Design the moving conductor of one breaker pole. It joins two fixed contacts, carries 250 A and turns to open both at once. We need 180,000 a year.

The datum is the rotor's axis, with the breaker ON. The fixed contacts' faces are centred at (27.5, −4.5) and, turned 180°, opposite. Moving tips 7 mm long, 6 wide and 2 thick go between them and this part.

The rotor's slot is 6.3 mm wide at its narrowest, with a 3 mm pin on the axis. In axes turned by −12° with the rotor, a spring 6.8 mm in diameter pushes along +x at (9, 11.5), and another opposite. Each gives 45 N. Both contacts must press alike. When they open, this part turns back 7° in the rotor until it rests on posts whose faces lie at y −4.3 from x 9.8 outwards, and opposite.

Fault current throws it open by up to 20° against the springs, which must not slip off. Arc plates leave a radius of 32.5 mm free.

The part has to conduct well and take spring force on two horns, so I blank it in one piece from 6 mm copper strip. It is tumbled and silvered. The hole for the pin is drilled, because a 3.6 mm punch would not last in 6 mm copper.

That hole is deliberately 0.6 mm larger than the pin. The bridge can shift 0.3 mm any way, and the two springs then share their force between both contacts: 45 × 11.5 / 27.5 = 19 N each.

The section is smallest beside the tip, 8.8 × 6 = 53 mm², or 250 / 53 = 4.7 A/mm². That is a short neck; 4 mm further in there is over 60 mm².

Each horn has a flat face for its spring and a lip that hooks over the coil. When the bridge is thrown open, the coil is pushed inward, and the bridge's own edge, 0.5 mm below it, stops it. When the bridge turns back onto the posts, the coil is pushed outward, and the lip stops it. Blunt corners on the other edge, the heels, meet the rotor's posts. The ends reach 31.7 mm from the axis, inside the free radius. The outline is the same after half a turn, and its corners are rounded to 0.4 mm.

CAD program (CadQuery, mm):

```python
"""Contact bridge. Floats in the rotor with a contact at each end. A spring pushes each horn; fault current throws it open against them."""

import math
import cadquery as cq

BRIDGE_PIN_D = 3
ROTOR_TILT, POST = -12, cq.Vector(9.8, -4.3)  # of the rotor's slot when ON, and the corner of a post beside it
BRIDGE_T, BRIDGE_HALF, FLOAT = 6, 7.5, 0.3
WIPE = 7
CONTACT = cq.Vector(27.5, -4.5)
TIP_T = 2
MOVING_TIP = 7
SPRING_SEAT = cq.Vector(-8, 11.5)
CONTACT_SPRING = (1.1, 6.8, 17)
HORN = SPRING_SEAT + cq.Vector(CONTACT_SPRING[2], 0)


def turned(point, angle):
    """Turns a point about the origin, by degrees."""
    x, y = point
    c, s = math.cos(math.radians(angle)), math.sin(math.radians(angle))
    return x * c - y * s, x * s + y * c


x, y, seat, end = HORN.x, HORN.y + CONTACT_SPRING[1] / 2, CONTACT.y + TIP_T, CONTACT.x + MOVING_TIP / 2
heel = turned((12.5, POST.y - 0.02), WIPE)  # rests on the rotor's post while the contacts are open
belly, back = [[turned(p, ROTOR_TILT) for p in points] for points in (
    [(1.5, -BRIDGE_HALF), (8.7, -4.5), (10.3, -2.9), heel],
    [(x + 3.4, y - 0.8), (x + 0.6, y + 1.6), (x - 1.1, y + 1.1), (x, y + 0.1), (x, BRIDGE_HALF + 0.1)])]
half = [*belly, (end - MOVING_TIP - 0.7, seat), (end + 0.5, seat), (end + 0.5, 3.8), (20, 7.3), *back]

result = (
    cq.Workplane("XY", origin=(0, 0, -BRIDGE_T / 2))
    .polyline([*half, *[(-px, -py) for px, py in half]])
    .close()
    .extrude(BRIDGE_T)
    .edges("|Z")
    .fillet(0.4)
    .faces(">Z")
    .workplane(origin=(0, 0, 0))
    .hole(BRIDGE_PIN_D + 2 * FLOAT)  # loose, so that both tips bear alike
)
```
